A toy robot walks on fixed legs: in each leg a part driven by a crank treads through the sole. Design that part; 40,000 a year. Heights are from the table, lengths fore and aft from the leg's middle.

- The crank's axis is 79.5 mm up and 2.6 behind the middle. Its pin is 2.0 thick, its throw 1.7.
- The leg is hollow, 20.5 deep inside, from 6 up to a floor at 48.2. Its front and back walls may guide the part.
- The part passes slots 1 wide: 20.5 long in the floor, 19.6 long in the foot's top at 6. It must never leave the latter.
- The sole has two slots, 1.6 × 9, with centres 5.5 before and behind the middle.
- The winding key's shank, 4.5 thick, turns 67.5 up and 3 before the middle. The left leg's part must clear it; both legs take the same part.
- It must tread at least 1 below the table line, sweep about 4 and withdraw fully.
- It lifts 0.6 N in walking; a drop gives 60 N.

It must pass 1 mm slots, so this is a flat blank of 0.6 mm hard-rolled steel strip, zinc plated and oiled.

An eye with a 2.15 bore rides on the crank's pin. A cross bar, 20.2 mm long with round ends, slides between the leg's walls at 44 mm height. It is 4 high, so at the top of the stroke it stays just below the floor. With the bar 35.5 below the crank and 43.5 above the toes, they sweep 3.4 × 43.5/35.5 = 4.2 mm.

The two toes are 3 mm wide. They end 0.45 above the table in mid-stroke, so they tread 1.25 below it and withdraw to 2.15 above. The fork that joins them spans 3 to 9 mm height and never leaves the foot's slot.

The 4 mm stem buckles at about 84 N between foot and floor. Above the bar it lies 9.6 mm behind the front toe, which keeps it over 1.5 mm clear of the key's shank. If that toe takes all 60 N, bending reaches about 60 × 9.6/1.6 = 360 MPa there and 60 × 5.5/1.6 = 206 MPa below the bar. Mild steel may yield at 140 MPa and would miss the drop in both, so the strip is hard-rolled and yields at 500 MPa or more; a flat blank needs none softer. The worst it bears, with the front toe swung 2.1 forward, is 60 × 11.7/1.6 + 60/2.4 = 464 MPa.

The model, in FreeCAD:

```python
"""Walking strip. The eye rides on the crank's pin, the cross bar slides between the leg's walls, and the two toes tread through the sole.

The origin is the eye's centre, not the table; x runs rearward, y up."""

import FreeCAD as App
import Part
from FreeCAD import Vector
from math import cos, radians, sin, sqrt

TIN = 0.23  # tinplate of the shells
LEG_D = 21
ARBOR_Y = -3
ARBOR_Z = 67.5
MODULE = 0.4
MAIN_TEETH = 56
PINION_TEETH = 10
CRANK_ANGLE = 65
CRANK_DISTANCE = MODULE * (MAIN_TEETH + PINION_TEETH) / 2
CRANK_AT = (CRANK_DISTANCE * cos(radians(CRANK_ANGLE)), CRANK_DISTANCE * sin(radians(CRANK_ANGLE)))
CRANK_D = 2
STRIP_T = 0.6  # hard-rolled steel that yields at 500 MPa or more, for the drop
STRIP_PLAY = 0.15
EYE_D = 8
STEM_W = 4
STEM_X = 1.5
GUIDE_Z = 44
FORK_Z = (3, 9)  # it stays in the foot's slot through the whole stroke
TOE_Y = 5.5
TOE_W = 3
TOE_Z = 0.45
CRANK_Y, CRANK_Z = ARBOR_Y + CRANK_AT[0], ARBOR_Z + CRANK_AT[1]

guide = LEG_D - 2 * TIN - 2 * STRIP_PLAY


def at(x, y):
    """A point on the strip's lower face."""
    return Vector(x, y, -STRIP_T / 2)


def leg(y, z):
    """A point on the strip's lower face, from the leg's axis and the table."""
    return at(y - CRANK_Y, z - CRANK_Z)


# Where the stem meets the eye
left, right = STEM_X - STEM_W / 2, STEM_X + STEM_W / 2
eye_left = at(left, -sqrt((EYE_D / 2) ** 2 - left ** 2))
eye_right = at(right, -sqrt((EYE_D / 2) ** 2 - right ** 2))

# The cross bar, with round ends
bar = sqrt((guide / 2) ** 2 - (STEM_W / 2) ** 2)
bar_low, bar_high = GUIDE_Z - STEM_W / 2, GUIDE_Z + STEM_W / 2

toe_in, toe_out = TOE_Y - TOE_W / 2, TOE_Y + TOE_W / 2

outline = Part.Wire([
    Part.Arc(eye_right, at(0, EYE_D / 2), eye_left).toShape(),
    *Part.makePolygon([eye_left, at(left, bar_high - CRANK_Z), leg(-bar, bar_high)]).Edges,
    Part.Arc(leg(-bar, bar_high), leg(-guide / 2, GUIDE_Z), leg(-bar, bar_low)).toShape(),
    *Part.makePolygon([
        leg(-bar, bar_low),
        leg(-STEM_W / 2, bar_low),
        leg(-STEM_W / 2, FORK_Z[1]),
        leg(-toe_out, FORK_Z[1]),
        leg(-toe_out, TOE_Z),
        leg(-toe_in, TOE_Z),
        leg(-toe_in, FORK_Z[0]),
        leg(toe_in, FORK_Z[0]),
        leg(toe_in, TOE_Z),
        leg(toe_out, TOE_Z),
        leg(toe_out, FORK_Z[1]),
        leg(STEM_W / 2, FORK_Z[1]),
        leg(STEM_W / 2, bar_low),
        leg(bar, bar_low),
    ]).Edges,
    Part.Arc(leg(bar, bar_low), leg(guide / 2, GUIDE_Z), leg(bar, bar_high)).toShape(),
    *Part.makePolygon([leg(bar, bar_high), at(right, bar_high - CRANK_Z), eye_right]).Edges,
])
strip = Part.Face(outline).extrude(Vector(0, 0, STRIP_T))

# All corners of the outline: the edges centred at half the thickness
corners = [e for e in strip.Edges if abs(e.CenterOfMass.z) < 0.01]
strip = strip.makeFillet(STRIP_T, corners)

strip = strip.cut(Part.makeCylinder((CRANK_D + STRIP_PLAY) / 2, 2 * STRIP_T, Vector(0, 0, -STRIP_T)))

result = strip
Part.show(result)
```
